The side skins of our studio's camera column are 2 mm painted sheet, and no screw may show outside. Inside, each skin is held to four ribs. We need the piece that sits between skin and rib.

- The gap from the skin's inner face to the rib's outer face is 8 mm.
- The rib's flat ear is 50 mm high and 74 mm deep, measured from the end of its bend.
- A 6.6 mm hole in the ear lies 16 mm from that bend, at mid-height.
- The ear is 4 mm thick. An M6 × 10 screw comes through it from inside the column.

A skin weighs about 15 kg, shared by four of these pieces, so each carries some 40 N. Indoor use. Eight go in a studio, 320 a year.

Two millimetres of skin hold only two turns of an M6 thread, so the thread needs its own block. I cut it from 8 mm S235 plate, which fills the gap without a shim. The laser gives the outline; the hole is then drilled and tapped M6 right through.

The screw is 10 mm long and the rib takes 4, which leaves 6 mm in the thread: one diameter, with 2 mm to spare before the skin.

The pad is 30 mm deep and 40 mm high. From the hole it reaches 15 mm toward the rib's bend, 1 mm short of it, so it lies flat on the ear. Its edges give room for welds to the skin, and it is coated together with the skin. Corners are rounded to 2 mm.

The model, in FreeCAD:

```python
"""Skin pad."""

import FreeCAD as App
import Part
from FreeCAD import Vector

SKIN_PAD = (30, 40, 8)


def rod(d, z0, z1):
    return Part.makeCylinder(d / 2, z1 - z0, Vector(0, 0, z0))


def make_skin_pad(radius=2):
    w, h, t = SKIN_PAD
    plate = Part.makeBox(w, h, t, Vector(-w / 2, -h / 2, 0))
    corners = [e for e in plate.Edges if e.BoundBox.ZLength > t / 2]
    plate = plate.makeFillet(radius, corners)
    return plate.cut(rod(6, -1, t + 1))


result = make_skin_pad()
Part.show(result)
```
